Inside a circuit breaker's mechanism, three light levers need the same small pivot. Two carry the ends of the link that turns the open/closed flag. The third carries the lever that stops one command from closing the breaker twice.

The swinging piece is always 3 mm steel with a 4.6 mm hole, and runs 0.2 mm off its support. The supports all have a 3 mm hole but differ in thickness: a plastic flag arm of 3 mm, with free space behind it, a steel lobe of 4 mm that must stay flush behind, and a steel lever of 6 mm.

The largest steady pull comes from the closing coil: 24 N at 31 mm from the shaft, against a pull line 25 mm from it, makes 30 N. The flag link is jerked through its stroke in about 30 ms. 15,000 operations, lightly greased. There is no access for a clip or nut afterwards. Quantity: 60,000 a year.

Three supports of different thickness could mean three studs. One shank length of 4 mm serves all: it ends flush in the lobe, fills 4 of the lever's 6 mm, and stands 1 mm out behind the flag's arm, where there is room.

Load doesn't set the size. The lever's middle is 1.7 mm off its support, so 30 N bends the 3 mm shank with only 30 × 1.7/2.65 = 19 MPa. Plain C10C will do.

The journal is 4.5 mm in the 4.6 hole, and its step seats on the support, which fixes the depth when it is pressed in. It is 3.4 long, so the 3 mm lever keeps 0.2 mm on each side. An 8 mm head overlaps the hole by 1.7 mm all round and replaces a clip.

The shank is 0.03 mm over its hole, so that it grips. At 60,000 a year cold heading makes the whole shape from wire without cutting; zinc plating follows.

The part in FreeCAD (millimetres):

```python
"""Small stud."""

import FreeCAD as App
import Part
from FreeCAD import Vector

TIGHT = 0.03  # interference of pressed studs


def spin(*profile):
    """Revolves (radius, z) corners about Z."""
    points = [Vector(r, 0, z) for r, z in profile]
    face = Part.Face(Part.makePolygon(points + points[:1]))
    return face.revolve(Vector(0, 0, 0), Vector(0, 0, 1), 360)


def stepped(*steps, start=0, edge=0.3):
    """A turned piece along Z: (diameter, length) for each step, with both ends chamfered."""
    profile, z = [], start
    for diameter, length in steps:
        profile += [(diameter / 2, z), (diameter / 2, z + length)]
        z += length
    first, last = profile[0][0], profile[-1][0]
    return spin((0, start), (first - edge, start), (first, start + edge), *profile[1:-1], (last, z - edge), (last - edge, z), (0, z))


result = stepped((3 + TIGHT, 4), (4.5, 3.4), (8, 1.2), start=-4)
Part.show(result)
```
